Where a coiled cable enters the housing on top of our column, its gland needs something solid to sit in. The plastic cover lifts off for service, so the cable can't hang from that.

Use the deck's surface and the bracket's outer face as datums. The gland is M12 with a locknut 18 mm across flats and 6 mm thick, and its axis runs level, 18 mm above the deck. The deck has M3 threads 16 mm inwards of the outer face, at 10 mm to one side of the gland's axis and 6 mm to the other. At the deck the cover's wall is 3 mm outside the outer face, and it leans inwards by 6 mm in 100 mm of height.

The cable hangs from the gland's mouth, 22 mm outside the outer face, and pulls with less than 10 N. It's humid but not splashed. One per machine, 80 a year.

One bend gives both faces: an upright for the gland and a foot for the deck. I use 2 mm 304 sheet, laser-cut, bent and tumbled, which needs no paint in the damp.

The worst place is the bend. The cable hangs 22 mm outside the upright, and the foot first touches the deck 4 mm inwards, past the bend's outer radius: 10 N at 26 mm is 260 N mm, and 28 mm of width gives 260 / (28 × 2² / 6) = 14 MPa. Strength is ample; the thickness is there so the upright doesn't flex as the locknut is tightened.

The upright is 28 mm wide and 32 mm high. The locknut measures 21 mm over its corners, so it lies wholly on flat metal, and its lowest corner stays above the bend's 2 mm inside radius. The gland's hole is 12.2 mm.

The foot reaches 21 mm inwards. Its two 3.4 mm holes lie at 16 mm, beyond the locknut, so a key comes straight down on the screws with the gland in place.

The model, in build123d:

```python
"""Lead bracket."""

from typing import NamedTuple
from build123d import *

DOWN = (0, 0, -1)
FORE = (1, 0, 0)
SIDES = (-1, 1)
CLEAR = {3: 3.4, 4: 4.5, 5: 5.5, 6: 6.6, 8: 9}  # ISO 273 clearance holes
BRACKET_T = 2  # brackets that carry a gland or a motor; bent at one thickness
LEAD_Y, LEAD_H, LEAD_X, LEAD_W = 58, 18, -37, 28


class Bore(NamedTuple):
    """A drilled hole: its mouth, its direction, the drill and the depth at full diameter, and what follows the drill."""
    at: tuple
    along: tuple
    d: float
    depth: float
    through: bool = True
    tap: float = 0
    tap_depth: float = 0
    pitch: float = 0
    sink: float = 0
    ream: float = 0
    flat: bool = False


def clearance(at, along, size, depth, sunk=False):
    return Bore(at, along, CLEAR[size], depth, sink=2.24 * size * sunk)  # countersunk to ISO 10642


def holes(bores):
    """The room that drills, taps, reamers and countersinks leave."""
    rooms = []
    for b in bores:
        wide, end = b.tap or b.ream or b.d, b.depth + 0.5 * b.through
        step = end if b.through else b.tap_depth or (end - 1 if b.ream else end)
        wall = [(b.sink, -0.5), (b.sink, 0), (wide, (b.sink - wide) / 2)] if b.sink else [(wide, -0.5)]
        wall += [(wide, step)] + ([(b.d, step), (b.d, end)] if step < end else [])
        tip = end if b.through or b.flat else end + 0.3 * b.d
        outline = Wire.make_polygon([(0, 0, -0.5), *((d / 2, 0, z) for d, z in wall), (0, 0, tip)])
        rooms.append(facing(b.at, b.along) * Solid.revolve(Face(outline), 360, Axis.Z))
    return rooms


def facing(at, way):
    return Plane(tuple(at), z_dir=tuple(way)).location


def strip(line, t, r, plane):
    """Section of bent sheet along its middle line, with square bends of inside radius r."""
    with BuildSketch(plane) as sketch:
        points = [Vector(p) for p in line]
        normals = [Vector(-(b - a).Y, (b - a).X).normalized() * (t / 2) for a, b in zip(points, points[1:])]
        shifts = [normals[0], *(a + b for a, b in zip(normals, normals[1:])), normals[-1]]
        Polygon(*[p - s for p, s in zip(points, shifts)], *[p + s for p, s in zip(points, shifts)][::-1], align=None)
        for p, s, a, b in zip(points[1:], shifts[1:], normals, normals[1:]):
            inward = s if a.cross(b).Z > 0 else -s
            fillet(sketch.vertices().sort_by_distance(p + inward)[0], r)
            fillet(sketch.vertices().sort_by_distance(p - inward)[0], r + t)
    return sketch.sketch


LEAD_SCREWS = [(LEAD_X + 16, LEAD_Y + side * 8 + 2) for side in SIDES]
LEAD_LINE = [(BRACKET_T / 2, LEAD_H + 14), (BRACKET_T / 2, BRACKET_T / 2), (21, BRACKET_T / 2)]

with BuildPart() as part:
    extrude(strip(LEAD_LINE, BRACKET_T, BRACKET_T, Plane.XZ), LEAD_W / 2, both=True)
    add(holes([Bore((0, 0, LEAD_H), FORE, 12.2, BRACKET_T), *(clearance((x - LEAD_X, y - LEAD_Y, BRACKET_T), DOWN, 3, BRACKET_T) for x, y in LEAD_SCREWS)]), mode=Mode.SUBTRACT)

result = part.part
```
